In a glue metering unit, a 60 mm wide pump slides sideways over 75 mm to set the mixing ratio. This part joins it to two rail carriages, one 90 mm below the other. Taking the upper carriage's centre as datum, the pump's flat back stands 30 mm in front of the carriage faces. Its four M6 screws pass through into that carriage on a pattern 40 wide and 53 high; the lower carriage has the same pattern. An M12 adjusting screw lies level with the datum, 15 mm in front of the faces. Its free end is 15 mm to the screw's side of the centreline at one end of travel, and 60 mm past it at the other. The pump is pressed down with up to 1,870 N, 60 mm in front of the faces. 60 a year.

The downward force acts 60 mm out, so it tries to tip the pump: 1,870 × 60 / 90 = 1,247 N, pulling at one carriage and pushing at the other. One rigid piece has to span both. I saw it from 60 x 30 mm flat bar in 6061, which fills the gap and matches the pump's width without milling the faces. Just below the upper screws the bending is about 79 N m, which is 11 MPa.

At 156 mm long it covers both carriage patterns, with eight 6.6 mm holes.

The adjusting screw runs through the middle of the thickness. Only the first 24 mm from its side are tapped M12; beyond that the bore opens to 13 mm, so the screw can pass through as the pump comes closer. At the far end of travel 15 mm of thread are still engaged, 1.25 times the screw's diameter.

The part in FreeCAD (millimetres):

```python
"""Pump saddle, lying on its back. The origin is the datum, on the carriage faces; Y is up, Z points to the pump, and X to the adjusting screw's side."""

import FreeCAD as App
import Part
from FreeCAD import Vector

X = Vector(1, 0, 0)
Z = Vector(0, 0, 1)
CLEAR = {3: 3.4, 4: 4.5, 5: 5.5, 6: 6.6, 8: 9, 10: 11, 12: 13.5}
WALL_X = 480
PUMP_X = 570
PUMP = 60
FOOT_H = 66
CARRIAGE_H = 30
FOOT_HOLES = [(y, z) for y in (-20, 20) for z in (-26.5, 26.5)]  # the carriage's 40 x 53
RAIL_DROPS = (0, -90)  # two rails take the hardener pump's overhang as a couple
RATIO_BORE = 13


def rod(d, length, start=(0, 0, 0), way=Z):
    return Part.makeCylinder(d / 2, length, Vector(*start), way)


thick = PUMP_X - PUMP / 2 - WALL_X - CARRIAGE_H
saddle = Part.makeBox(PUMP, FOOT_H - RAIL_DROPS[1], thick, Vector(-PUMP / 2, RAIL_DROPS[1] - FOOT_H / 2, 0))
holes = [rod(CLEAR[6], thick, (y, z + drop, 0)) for drop in RAIL_DROPS for y, z in FOOT_HOLES]
holes.append(rod(12, 24, (PUMP / 2, 0, thick / 2), -X))
holes.append(rod(RATIO_BORE, PUMP - 24, (-PUMP / 2, 0, thick / 2), X))
for hole in holes:
    saddle = saddle.cut(hole)

result = saddle.removeSplitter()
Part.show(result)
```
